- The beam carries two sliding cross arms, which hold a pane of glass, and hangs from a turning spindle at its middle.
- Datum: the beam's middle, x along it.
- Spindle flange: 132 mm long, on the top face, held by square U-bolts for 45 mm tube; the outermost are at x = ±55 mm.
- Cross arms: sleeves 46 mm square inside, lined with 0.3 mm slide tape. Each reaches 23 mm outward and 55 mm inward from its arm's centre line.
- Arm settings: x = ±562 to ±322 mm in 60 mm steps. A 5 mm locking pin enters the rear face 42 mm inward of the arm.
- The arms must not slide off or run into the flange.
- Load: with the pane flat, up to 1.4 kN downward on an arm that is fully out. With the beam vertical, the locking pins carry the pane's 2.45 kN.
- Indoors, sometimes wet. 60 a year.

Sleeves and U-bolts call for a 45 mm square section, so this is stock S355 tube, sawn, drilled in a jig and zinc plated.

With the arms fully out, 1.4 kN acts 507 mm beyond the last U-bolt: 710 Nm, about 90 MPa in a 4 mm wall. The wall also serves the locking pins. If one pin takes the whole 2.45 kN, it presses on 5 × 4 mm of steel with about 120 MPa.

Five 6 mm holes on each side, from x = 280 to 520 mm, give the five settings. They are in the rear wall only, near the neutral axis when the pane lies flat.

Four M4 holes in the underside take stop screws at x = ±250 and ±588.8 mm. The outer ones stop a sleeve just past its last setting. The tube ends at ±599 mm, which leaves about 8 mm of metal beyond those holes. The middle has no holes.

The part in FreeCAD (millimetres):

```python
"""Main beam. The origin is its middle; z runs along it (the brief's x), x points to the rear and y up."""

import FreeCAD as App
import Part
from FreeCAD import Vector

X, Y = Vector(1, 0, 0), Vector(0, 1, 0)
SIDES = (-1, 1)
BEAM = (45, 4, 6)
PAD_X = 562
MAIN_END, MAIN_STOPS = 599, (250, 588.8)  # stop screws
SLEEVE_SCREW = 42
INDEX_D, INDEX_PITCH = 6, 60  # with the beam vertical, each locking pin bears its share of the weight in one of these holes
MAIN_INDEX = [PAD_X - SLEEVE_SCREW - k * INDEX_PITCH for k in range(5)]


def bore(d, start, length, way):
    return Part.makeCylinder(d / 2, length, Vector(*start), way)


def rounded_bar(side, radius, z0, z1):
    bar = Part.makeBox(side, side, z1 - z0, Vector(-side / 2, -side / 2, z0))
    corners = [e for e in bar.Edges if e.BoundBox.ZLength > (z1 - z0) / 2]
    return bar.makeFillet(radius, corners)


def tube(section, z0, z1):
    side, wall, radius = section
    outer = rounded_bar(side, radius, z0, z1)
    inner = rounded_bar(side - 2 * wall, radius - wall, z0, z1)
    return outer.cut(inner)


part = tube(BEAM, -MAIN_END, MAIN_END)
holes = []
for side in SIDES:
    for z in MAIN_STOPS:
        holes.append(bore(4, (0, 0, side * z), BEAM[0], -Y))
    for z in MAIN_INDEX:
        holes.append(bore(INDEX_D, (0, 0, side * z), BEAM[0], X))

result = part.cut(holes)
Part.show(result)
```
